- Job: one of four upright rods in the base of a guide robot. Each drive wheel slides up and down on two of them, which must stay parallel.
- Datum: top face of the lower plate, heights upward.
- Lower plate: 5 mm thick, with a reamed 10 mm hole. Upper plate: underside at 155, 5 mm thick, with a reamed 10 mm hole that can be reached from above.
- A linear ball bushing for a 12 mm shaft, 57 long, runs between heights 4 and 83.
- Rubber washers, 20 outside and 4 thick, end its travel. The upper one sits from 83 to 87 and needs backing.
- A coil spring, 21 inside, stands between bushing and upper plate and must stay centred.
- Loads on each rod: 70 N of traction at the floor, 37 below the datum, and half of a 210 N tyre load that acts 60 mm to one side.
- Indoors, dry. 320 a year.

Balls run directly on this rod, so it needs a hard, true surface. I take 100Cr6, turned, then induction hardened to 60 HRC and ground to 11.99 mm where the bushing travels.

Traction bends the rod with less than 70 N × 120 mm = 8.4 N m, and the tyre load with less than 105 N × 60 mm = 6.3 N m. Together that is at most 10.5 N m, and over the section's 170 mm³ it gives 62 MPa.

From height 87 the rod thickens to 20 mm. That step backs the upper washer, and the thick part centres the spring with 0.5 mm all round.

The top shoulder meets the upper plate, and an M6 screw from above, in the thread in the rod's end, pulls it tight. Its head needs a heavy washer, 17 outside and 3 thick, to span the 10 mm hole. The lower end is a plain 9.9 mm spigot, 4.5 long, that is only located: 4 mm of it stand in the lower plate, and the shoulder above stays 0.5 mm clear. Nothing clamps it out of line, so the pair stays parallel. Neither spigot comes through the far face of its plate.

CAD program (CadQuery, mm):

```python
"""Guide rod. It hangs from the upper plate (deck); its lower end is only located in the lower plate (chassis), so the two rods of a wheel stay parallel."""

import cadquery as cq

WALL = 3
FLOOR_Z = 28
TRAVEL = (-10, 12)
CHASSIS_Z = FLOOR_Z + WALL + 1
CHASSIS_T = 5
CHASSIS_TOP = CHASSIS_Z + CHASSIS_T
DECK_Z = 192
POST_L = DECK_Z - CHASSIS_TOP
ROD_D = 11.99
ROD_COLLAR = 20
BUFFER_T = 4
ROD_SPIGOT_D = 9.9
ROD_SPIGOTS = (4, 3)
BUSH_L = 57
BUSH_Z = CHASSIS_TOP + BUFFER_T - TRAVEL[0]
SPRING_Z = BUSH_Z + BUSH_L
ROD_STEP = SPRING_Z + TRAVEL[1] + BUFFER_T - CHASSIS_TOP
PITCH = {2.5: 0.45, 3: 0.5, 4: 0.7, 5: 0.8, 6: 1, 8: 1.25}


def tapped(body, m, depth):
    """Blind threads, with the tap drill three pitches deeper."""
    return (
        body.faces(">Z")
        .workplane(origin=(0, 0, 0))
        .cboreHole(m - PITCH[m], m, depth, depth + 3 * PITCH[m])
    )


def turned(points):
    """Revolves an outline of radii and heights about z."""
    return cq.Workplane("XZ").polyline(points).close().revolve(360, (0, 0, 0), (0, 1, 0))


ROD_FOOT, ROD_TOP, ROD_FREE = -ROD_SPIGOTS[0], POST_L + ROD_SPIGOTS[1], 0.5
ROD_OUT = [(ROD_SPIGOT_D / 2 - 0.5, ROD_FOOT), (ROD_SPIGOT_D / 2, ROD_FOOT + 0.5), (ROD_SPIGOT_D / 2, ROD_FREE), (ROD_D / 2 - 0.5, ROD_FREE), (ROD_D / 2, ROD_FREE + 0.5),
           (ROD_D / 2, ROD_STEP), (ROD_COLLAR / 2, ROD_STEP), (ROD_COLLAR / 2, POST_L), (ROD_SPIGOT_D / 2, POST_L), (ROD_SPIGOT_D / 2, ROD_TOP - 0.5), (ROD_SPIGOT_D / 2 - 0.5, ROD_TOP)]
POST_THREAD = 14

part = turned([(0, ROD_FOOT), *ROD_OUT, (0, ROD_TOP)])
result = tapped(part, 6, POST_THREAD + 1)
```
